Needed 50 times a year: the panel between the wearer's back and the rigid pack of an arm support, onto which the harness is sewn. Taking the middle of the upper bolt row as datum, 9 mm sleeves pass through it at 36 mm each side, again 135 mm lower, and at 63 mm each side 372 mm lower; the clamps at the upper four are 24 mm wide and 32 mm high. Two back pads, 168 × 94 mm, are centred 70 and 288 mm down, a 50 mm belt crosses at 372 mm, the shoulder straps start near the upper row, and a cloth yoke is sewn on from 17 mm above it. The 25 mm side straps, which come back from the shoulder straps' front ends, are sewn on at the lower corners, from about 412 to 438 mm down. It carries about 170 N between straps and bolts, against a hot, sweating back.

The panel must take a needle, give a little with the back and ignore sweat, and its load is small. Polypropylene sheet, 3 mm thick, does all of that, and a laser cuts outline, windows and holes in one pass.

It is 184 mm wide, so the pads lie wholly on it. It reaches 33 mm above the datum, which leaves a 16 mm band to sew the yoke to, and 442 mm below. The corners have a 12 mm radius.

Six holes of 9.3 mm clear the sleeves. The windows let air through: two of 62 × 68 mm behind each pad, one of 140 × 76 mm between the pads, and one of 110 × 26 mm under the belt. They keep clear of the clamps and of the belt.

The narrowest section is beside the middle window, with 22 mm left at each edge. There 170 N gives 170/(2 × 22 × 3) = 1.3 MPa, so the windows cost no useful strength.

The part in CadQuery (millimetres):

```python
"""Frame sheet. The straps and the belt are box-stitched onto it."""

import cadquery as cq

RIGHT, LEFT = 1, -1
SIDES = (RIGHT, LEFT)
BAR_PITCH = 135
BARS = (0, -BAR_PITCH)
SADDLE_X = 36
FRAME_SLEEVE_HOLE = 9.3
SHEET_T, SHEET_HALF, SHEET_TOP, SHEET_BOTTOM = 3, 92, 33, -442
BELT_Z = -372
SPACER_X = 63
SPACERS = [(x * SPACER_X, BELT_Z) for x in (-1, 1)]
PADS = (-70, -288)
SHEET_WINDOWS = [(0, -192, 140, 76), (0, -416, 110, 26), *((s * 38, y, 62, 68) for s in SIDES for y in PADS)]  # they air the back and the pads


def slab(w, h, r, centre=(0, 0)):
    return cq.Workplane("XY").center(*centre).rect(w, h).extrude(SHEET_T).edges("|Z").fillet(r)


SADDLES = [(s * SADDLE_X, y) for y in BARS for s in SIDES]
WINDOW_R = 10

sheet = slab(2 * SHEET_HALF, SHEET_TOP - SHEET_BOTTOM, 12, (0, (SHEET_TOP + SHEET_BOTTOM) / 2))
for x, y, w, h in SHEET_WINDOWS:
    sheet = sheet.cut(slab(w, h, WINDOW_R, (x, y)))

result = (
    sheet.faces(">Z")
    .workplane(origin=(0, 0, 0))
    .pushPoints(SADDLES + SPACERS)
    .hole(FRAME_SLEEVE_HOLE)
)
```
